- The upper of two faces that hold a 1 to 2 µL drop between them while light passes through. It sits in a hinged arm and brings the light in.
- Datum: the arm's flat seat, on the underside of a boss 12 mm across. The optical face lies 5 mm below it.
- A 5.5 mm hole runs up from the seat through 4.5 mm of metal, into a pocket 20 mm wide and 4.5 mm deep.
- The lower face is 2 mm across. The upper one must be set in line with it at assembly, by up to 0.25 mm each way.
- The fibre is 0.37 mm across for its last 2.5 mm, then 0.9 mm. From 8 mm above the face it bends away at 44.5 mm radius.
- Loads: 2.2 N upward when the lower face lifts the arm, 2 N sideways from a wipe.
- Wiped with water, ethanol and dilute bleach.
- Yearly need: 3,000.

Both ends of the liquid column should be held alike, so this face is also 2 mm across, with a sharp rim and a 45° cone behind it. A 3 mm nose keeps the drop away from the disc above.

The disc is 18 mm across and 2 mm thick. It bears on the seat and covers the whole 12 mm boss, so a wipe meets steel there. Above it an M5 x 0.5 stud, 8 mm long, passes the arm and takes a thin nut in the pocket. In the 5.5 mm hole the stud has 0.25 mm of play all round, for lining up the faces before the nut is tightened.

The fibre sits in a 0.4 mm bore at the face and its jacket in a 1 mm bore. The fibre starts to bend inside the stud, and at the stud's end it has moved 5²/(2 x 44.5) = 0.28 mm. A 1 mm bore would press on it, so the last 5 mm is 2 mm wide.

It is turned in one piece from 316, which withstands the bleach, and has no joint between nose and disc.

CAD program (build123d, mm):

```python
"""Upper pedestal, drawn upside down: its face lies at z = 0 and looks up, and the arm's seat is at z = -5."""

import math
from build123d import *

FACE_D = 2
FERRULE_D = 3.17
FIBRE_BORE = 0.4
FIBRE_BARE = 2.5
JACKET_BORE = 1
ANVIL_D = 18
ANVIL_T = 2
ANVIL_NOSE = 3
ANVIL_STUD = 8
ROD_D = 5


def tan(degrees):
    return math.tan(math.radians(degrees))


def pin(d, z0, z1, at=(0, 0), taper=0):
    """A round of that size at z0, which narrows toward z1."""
    h = abs(z1 - z0)
    solid = Solid.make_cone(d / 2, d / 2 - h * tan(taper), h) if taper else Solid.make_cylinder(d / 2, h)
    return Pos(*at, z0) * Rot(180 * (z1 < z0), 0, 0) * solid


def drilled(d, z0, z1, at=(0, 0)):
    """A blind hole from z0 to z1, which ends in the drill's point."""
    h = abs(z1 - z0)
    return Pos(*at, z0) * Rot(180 * (z1 < z0), 0, 0) * turned((0, 0), (d / 2, 0), (d / 2, h), (0, h + d / 2 / tan(59)))


def turned(*profile):
    with BuildPart() as part:
        with BuildSketch(Plane.XZ):
            Polygon(*profile, align=None)
        revolve()
    return part.part


r, face, seat = FERRULE_D / 2, FACE_D / 2, -ANVIL_NOSE - ANVIL_T
end, stud, disc = seat - ANVIL_STUD, ROD_D / 2, ANVIL_D / 2
with BuildPart() as anvil:
    add(turned((0, 0), (face, 0), (r, face - r), (r, -ANVIL_NOSE), (disc - 0.3, -ANVIL_NOSE), (disc, -ANVIL_NOSE - 0.3), (disc, seat),
               (stud, seat), (stud, end + 0.4), (stud - 0.4, end), (0, end)))  # M5 x 0.5
    add([pin(FIBRE_BORE, 0, end), drilled(JACKET_BORE, end, -FIBRE_BARE), drilled(2, end, end + 5)], mode=Mode.SUBTRACT)

result = anvil.part
```
